- Job: connect a motor shaft to the friction disc of a spring-applied brake, and let a fitter turn the shaft by hand from behind.
- Datum: the magnet yoke's front face on the axis, forward positive.
- Shaft: 3.98 mm with a flat 0.4 mm deep; its end is at 4 mm. Another hub on it has its rear face at 8.9 mm, to be butted against.
- Friction disc: from 2.1 to 4.1 mm, with a 6.15 mm square hole, its corners rounded to 1 mm radius; it must float lengthwise.
- Clear when turning: yoke bore 5.5 mm, behind 0; armature bore 6.5 mm, to 2.1 mm; fixed plate bore 11.2 mm, from 4.1 to 5.6 mm.
- Access: a side window from 5.3 to 16.7 mm; a 5 mm hole from behind.
- Torque: 0.058 N m, 3,000 rpm.
- It must not carry magnetic flux across the air gap, and should keep dust out of it.
- Needed: 1,500 a year.

A hub of ordinary steel through the yoke would lead flux past the air gap, so this one is 303 stainless, turned and then milled.

It steps up from rear to front. The nose is 5.1 mm across and reaches 5 mm into the yoke's bore with 0.2 mm all round. That keeps coarse dirt out and roughly centres the disc while the brake is built. Dust finer than 0.2 mm can still pass, so the 5 mm hole behind needs a plug that comes out for the screwdriver. A slot in the nose's end, 1 mm wide and 1.2 mm deep, takes a screwdriver.

Next comes the square, 6 mm across flats with corners turned to 7.6 mm, from 2.5 to 4.6 mm. The disc slides on it with 0.15 mm of play. At 58 N mm each flat carries about 9 N, at a 1.7 mm arm, as its edge bears where the hole's corner begins to round.

The front is 10 mm across, 0.6 mm clear of the fixed plate. Its bore is reamed to 4 mm and takes 4.9 mm of shaft. An M2 set screw at 7.1 mm meets the shaft's flat, in reach of the window.

The model, in build123d:

```python
"""Brake hub. Its rear end is at z = 0, 5 mm behind the brief's datum, and z points forward. Sizes that end in _AT are places
along the shaft from another zero, on which the datum lies at -21.
Its nose runs in the yoke's bore: it centres the disc while the brake is built, keeps coarse dirt from the air gap,
and has the slot by which a screwdriver turns the shaft. It is non-magnetic, so that no flux passes round the gap."""

from math import radians, tan
from build123d import *

POINT = 140  # drill point
LEAD_IN = 0.3
EDGE = 0.2
TAIL_D = 4
DISC_SEAT_AT = -8.5
HUB_D = 10
ENCODER_HUB_L = 3.6
ENCODER_HUB_AT = DISC_SEAT_AT - ENCODER_HUB_L
SQUARE = 6
SQUARE_D = 7.6
SQUARE_L = 2.1
BRAKE_HUB_AT, NOSE_D, NOSE_L, NOSE_SLOT = -26, 5.1, 7.5, (1, 1.2)
HUB_REAM_DEPTH, HUB_DRILL, HUB_DRILL_DEPTH = 5.4, 3.8, 6
BRAKE_HUB_L = ENCODER_HUB_AT - BRAKE_HUB_AT
BRAKE_HUB_SCREW = BRAKE_HUB_L - 1.8
BASE = (Align.CENTER, Align.CENTER, Align.MIN)


def drill_tip(diameter):
    return diameter / 2 / tan(radians(POINT / 2))


def turned(profile):
    """The solid of revolution of an outline of (diameter, z)."""
    with BuildPart() as solid:
        with BuildSketch(Plane.XZ) as outline:
            with BuildLine():
                Polyline(*[(d / 2, z) for d, z in profile], close=True)
            make_face()
        revolve(outline.sketch, axis=Axis.Z)
    return solid.part


def brake_hub_outside():
    boss, c = NOSE_L + SQUARE_L, LEAD_IN
    return [(NOSE_D - 2 * c, 0), (NOSE_D, c), (NOSE_D, NOSE_L), (SQUARE_D - 2 * c, NOSE_L), (SQUARE_D, NOSE_L + c), (SQUARE_D, boss),
            (HUB_D - 2 * EDGE, boss), (HUB_D, boss + EDGE), (HUB_D, BRAKE_HUB_L - EDGE), (HUB_D - 2 * EDGE, BRAKE_HUB_L)]


reamed, drilled = BRAKE_HUB_L - HUB_REAM_DEPTH, BRAKE_HUB_L - HUB_DRILL_DEPTH
body = turned([(0, 0), *brake_hub_outside(), (TAIL_D + 2 * LEAD_IN, BRAKE_HUB_L), (TAIL_D, BRAKE_HUB_L - LEAD_IN), (TAIL_D, reamed),
               (HUB_DRILL, reamed), (HUB_DRILL, drilled), (0, drilled - drill_tip(HUB_DRILL))])
with BuildPart() as hub:
    add(body)
    with BuildSketch(Plane.XY.offset(NOSE_L)):
        Circle(HUB_D)
        Rectangle(SQUARE, SQUARE, mode=Mode.SUBTRACT)
    extrude(amount=SQUARE_L, mode=Mode.SUBTRACT)
    Box(HUB_D, *NOSE_SLOT, align=BASE, mode=Mode.SUBTRACT)
    with Locations(Location((0, 0, BRAKE_HUB_SCREW), (0, -90, 0))):
        Cylinder(2 / 2, HUB_D, align=BASE, mode=Mode.SUBTRACT)

result = hub.part
```
